Background: a spring clip for holding small work has to turn about its own length and stay where it is turned. This part joins the clip to its carrier.

Datum: the turning axis, at the carrier's front face, x toward the clip.
- Carrier: a 4.1 mm bore, 9 mm long, from x 0 back to −9.
- Behind it go a curved spring washer (bore 3.2 mm, 50 N) and a DIN 6799 retaining clip for a 2.3 mm groove, 0.6 mm thick. The washer's working height is 0.7 mm.
- Clip tail: a folded channel of 0.61 mm steel that begins at x 2.5. Its floor is 1.6 mm below the axis. It is 8 mm wide inside, narrowing 2.2° per side. Two wings, 5 mm long, are to be crimped over 1.6 mm above the axis. The clip must not slide off or twist.
- Free length inside the channel: 10 mm.
- Load: 10 N from a finger at x 9.
- Number needed: 200,000 a year.

One end is round and the other a tapered block, a shape that die casting gives in one shot. Zinc is strong enough: the finger makes 10 N × 9 mm = 90 N·mm, or 14 MPa in the 4 mm shank. Chrome plating finishes it.

The shank has 0.1 mm of play and stops 0.3 mm inside the carrier's rear face, so the washer bears on the carrier. A 3 mm pin goes on through the washer, with a 2.3 mm groove for the clip. In front, a 5.4 mm collar takes the washer's pull. The collar rubs at a mean radius of 2.4 mm. At the rear the retaining clip slips first, on its groove's shoulder at 1.3 mm. Together they hold about 50 × 0.15 × (2.4 + 1.3) = 28 N·mm.

From x 2.5 a block 7.5 mm long fills the channel, follows its taper and has rounded upper corners for the wings to close on. A lug 0.6 mm high stands just beyond the wings. Collar and lug trap the tail lengthwise, and the flat block stops it twisting.

CAD program (CadQuery, mm):

```python
"""Clip stem. The origin is the rivet on which the clip's jaws hinge; the brief's datum lies at x -22, z -2.6. The shank turns in the carrier; the wings of the clip's tail are crimped over the spigot, between the collar and a lug."""

import math
import cadquery as cq

CLIP_AT = (27.5, 0, 9.7)  # the rivet, from the axis of the bar on which the carrier sits; the carrier's faces, ARM_BACK and ARM_FRONT, are measured from there too
ARM_BACK, ARM_FRONT, SHANK_COLLAR = -3.5, 5.5, 5.4
SHANK_D = 4
SHANK_PIN = 3
SHANK_GROOVE = 2.3
RING_X = ARM_BACK - 0.7
RING_T = 0.6
SPIGOT_END = -12
CLIP_T = 0.61
CLIP_R = 0.5
JAW_LOW = -4.8
JAW_HALF = 3.85
JAW_TAPER = 2.2
JAW_TAIL = -19.5
BITE_Z = -2.6
WING_L = 5
WING_Z = -2.2
WING_R = 1.2


def tan(degrees):
    return math.tan(math.radians(degrees))


def pad(length, width, r, z0, z1, x=0, y=0, draft=1):
    """A moulded block or pocket with round corners: full size at z0, narrowing toward z1."""
    outline = cq.Sketch().rect(length, width)
    if r:
        outline = outline.vertices().fillet(r).reset()
    plane = cq.Plane(origin=(x, y, z0), xDir=(1, 0, 0), normal=(0, 0, z1 - z0))
    return cq.Workplane(plane).placeSketch(outline).extrude(abs(z1 - z0), taper=draft)


def turned(*corners):
    """The outline (radius, z) revolved about z."""
    return cq.Workplane("XZ").polyline(corners).close().revolve(360, (0, 0, 0), (0, 1, 0))


def section(x):
    """The spigot's outline at x, centred on its mid-height."""
    return (
        cq.Sketch()
        .rect(2 * (JAW_HALF - CLIP_T - x * tan(JAW_TAPER)), spigot_h)
        .vertices(">Y").fillet(WING_R).reset()
        .vertices("<Y").fillet(CLIP_R).reset()
    )


pin, groove, shank, collar = SHANK_PIN / 2, SHANK_GROOVE / 2, SHANK_D / 2, SHANK_COLLAR / 2
tail, ring, end = CLIP_AT[0] + JAW_TAIL, RING_X - RING_T, RING_X - RING_T - 1
spigot_h = WING_Z + WING_R - JAW_LOW - CLIP_T + 0.02

spigot = (
    cq.Workplane("YZ", origin=(JAW_TAIL, 0, JAW_LOW + CLIP_T + spigot_h / 2))
    .placeSketch(
        section(JAW_TAIL),
        section(SPIGOT_END).moved(cq.Location(cq.Vector(0, 0, SPIGOT_END - JAW_TAIL))),
    )
    .loft()
)
lug = pad(1.6, 5, 0.3, WING_Z, WING_Z + WING_R + CLIP_T, x=JAW_TAIL + WING_L + 0.95, draft=2)
pivot = (
    turned((0, end), (pin - 0.3, end), (pin, end + 0.3), (pin, ring), (groove, ring), (groove, RING_X + 0.05), (pin, RING_X + 0.05), (pin, ARM_BACK + 0.3),
           (shank - 0.3, ARM_BACK + 0.3), (shank, ARM_BACK + 0.6), (shank, ARM_FRONT), (collar, ARM_FRONT), (collar, tail), (0, tail))
    .rotate((0, 0, 0), (0, 1, 0), 90)
    .translate((-CLIP_AT[0], 0, BITE_Z))
)

result = spigot.union(lug).union(pivot)
```
